Two of these stand upright in a quadcopter's nose and hold the pilot's camera between them. They also carry a second camera above the roof. That makes 6,000 a year.

Datum: x from mid-body towards the tail, y up from the floor. The 2 mm floor has slots from x = -70.05 to -63.95 and from -46.55 to -38.45. Posts hold a 2 mm roof with its underside at y = 30; its slot runs from -56.55 to -37.15. On the roof lies a 2 mm strip, with its slot from -57.6 to -36.3. All slots are 2.1 mm wide. Roof and floor are screwed to the posts, and no screw can reach your piece from either. A 6 mm post stands in its plane at x = -29.

The pilot's camera pivots at (-49.2, 14.5) on an M2 screw with a washer. M2 screws 6.2 mm above and below clamp it, level to 40° nose-up. An M3 screw at (-63, 46.5) holds the upper camera's bar, which pulls 75 N forward in a crash.

One flat piece does both jobs: a cheek below the roof, and an ear that passes through it. It is routed from 2 mm carbon and epoxy sheet; phenolic laminate suits only a fit sample.

With no screws to floor or roof, it is held by squeeze. Its shoulders are 30.1 mm apart in a 30 mm gap, so the posts' screws nip it. Two tabs enter the floor, and a 19.3 mm neck fills the roof slot. Reliefs of 1.7 mm at their roots let the flat faces seat. Both faces are chamfered 0.3 mm to lead them in.

The crash moment at the shoulder is 75 × 16.5, about 1,240 N·mm, or 10 MPa in the neck. The ear's window leaves a 3 mm rib that lies across the fibres at an angle, so that needs a load test.

Curved slots, 2.2 mm wide, let the clamp screws swing 52°. The pivot hole is 3.3 mm.

The model, in FreeCAD:

```python
"""Side plate."""

import math

import FreeCAD as App
import Part
from FreeCAD import Vector

PLATE_T = 2
PLATE_CHAMFER = 0.3  # on the outlines; it also leads tabs and ears into their slots
SCREW_HOLE = 3.2  # ISO 273, fine series
POST_L = 30
TAB_H = PLATE_T - 0.1
TAB_R = 0.5  # leads a tab into its slot
RELIEF_D = 1.7  # at the roots of the tabs and the neck, so that flat faces bear
FLOOR_TABS = [(-70, -64), (-46.5, -38.5)]
NECK = (-56.5, -37.2)  # of the ear, where it passes through the top plate
NECK_R = 3  # where the neck begins to taper
NIP = 0.1  # a side plate is this much taller than the standoffs, so that the decks' screws clamp it
SOLE = -NIP / 2
SHOULDER = POST_L + NIP / 2
SHOULDER_X = (-68, -33)
SIDE_OUTLINE = [
    (-74.7, SOLE, 0.5), (-60.4, SOLE, 0.5), (-58.7, 4.4, 1.5), (-53, 6.3, 1.5), (-48.8, 3.8, 1.5), (FLOOR_TABS[1][0], SOLE, 0),
    (-33, SOLE, 0.5), (-35, 7.3, 1), (-37.8, 10.3, 1.5), (-37.8, 20, 1.5), (-34.5, 24, 1), (SHOULDER_X[1], SHOULDER, 0.5),
    (SHOULDER_X[0], SHOULDER, 0.5), (-66, 25, 1), (-62.7, 23, 1), (-64.5, 12.4, 1), (-71, 10.4, 1)]
CAMERA_PIVOT = (-49.2, 14.5)
CAMERA_PIVOT_D = 3.3  # an M2 screw takes the camera's washer here
CAMERA_SLOT_W = 2.2  # M2 camera screws
CAMERA_SLOTS = [(6.2, 40, 52), (6.2, 220, 52), (8.8, -25, 50)]  # radius, start angle, sweep
EAR_BLADE = [(-39.3, 37.4, 1), (-63.3, 50.6, 1), (-67.3, 48.7, 1), (-66.3, 43, 1), (-56, 34, 1)]
EAR_WINDOW = [(-57.6, 44, 0.8), (-56, 40, 0.8), (-46, 35, 0.8), (-43.6, 36.2, 0.8)]
CROSS_AT = (-63, 46.5)
THICKNESS = Vector(0, 0, PLATE_T)


def shape(corners):
    """A polygon whose corners each have their own radius."""
    points = [Vector(x, y, 0) for x, y, _ in corners]
    rounds = []
    for i, (point, corner) in enumerate(zip(points, corners)):
        radius = corner[2]
        back_along = (points[i - 1] - point).normalize()
        ahead = (points[(i + 1) % len(points)] - point).normalize()
        half = back_along.getAngle(ahead) / 2
        setback = radius / math.tan(half)
        middle = point + (back_along + ahead).normalize() * (radius / math.sin(half) - radius)
        rounds.append((point + back_along * setback, middle, point + ahead * setback, radius))
    edges = []
    for (start, middle, end, radius), following in zip(rounds, rounds[1:] + rounds[:1]):
        if radius:
            edges.append(Part.Arc(start, middle, end).toShape())
        edges.append(Part.LineSegment(end, following[0]).toShape())
    return Part.Face(Part.Wire(edges))


def camera_slot(radius, start, sweep):
    """A slot with round ends, along an arc about the camera's pivot."""
    def at(distance, angle):
        a = math.radians(angle)
        return Vector(CAMERA_PIVOT[0] + distance * math.cos(a), CAMERA_PIVOT[1] + distance * math.sin(a), 0)

    def along(angle):
        a = math.radians(angle)
        return Vector(-math.sin(a), math.cos(a), 0) * (CAMERA_SLOT_W / 2)

    inner, outer = radius - CAMERA_SLOT_W / 2, radius + CAMERA_SLOT_W / 2
    middle, end = start + sweep / 2, start + sweep
    arcs = [
        Part.Arc(at(outer, start), at(outer, middle), at(outer, end)),
        Part.Arc(at(outer, end), at(radius, end) + along(end), at(inner, end)),
        Part.Arc(at(inner, end), at(inner, middle), at(inner, start)),
        Part.Arc(at(inner, start), at(radius, start) - along(start), at(outer, start))]
    return Part.Face(Part.Wire([arc.toShape() for arc in arcs]))


(front, back), deck = NECK, POST_L + PLATE_T

# The reliefs only bite into the side itself; they touch the tabs and the neck
plate = shape(SIDE_OUTLINE).extrude(THICKNESS)
for x, y in [(FLOOR_TABS[0][0] - RELIEF_D / 2, SOLE), *[(end + RELIEF_D / 2, SOLE) for _, end in FLOOR_TABS],
             (front - RELIEF_D / 2, SHOULDER), (back + RELIEF_D / 2, SHOULDER)]:
    plate = plate.cut(Part.makeCylinder(RELIEF_D / 2, PLATE_T, Vector(x, y, 0)))

ear = shape([(front, deck, NECK_R), (front, SHOULDER, 0), (back, SHOULDER, 0), (back, deck, NECK_R), *EAR_BLADE])
tabs = [shape([(start, SOLE, 0), (end, SOLE, 0), (end, -TAB_H, TAB_R), (start, -TAB_H, TAB_R)])
        for start, end in FLOOR_TABS]
plate = plate.multiFuse([face.extrude(THICKNESS) for face in [ear, *tabs]]).removeSplitter()

outlines = [e for e in plate.Edges if e.BoundBox.ZLength < PLATE_T / 2]
plate = plate.makeChamfer(PLATE_CHAMFER, outlines)

for radius, start, sweep in CAMERA_SLOTS:
    plate = plate.cut(camera_slot(radius, start, sweep).extrude(THICKNESS))
plate = plate.cut(shape(EAR_WINDOW).extrude(THICKNESS))
plate = plate.cut(Part.makeCylinder(CAMERA_PIVOT_D / 2, PLATE_T, Vector(*CAMERA_PIVOT, 0)))
plate = plate.cut(Part.makeCylinder(SCREW_HOLE / 2, PLATE_T, Vector(*CROSS_AT, 0)))

result = plate
Part.show(result)
```
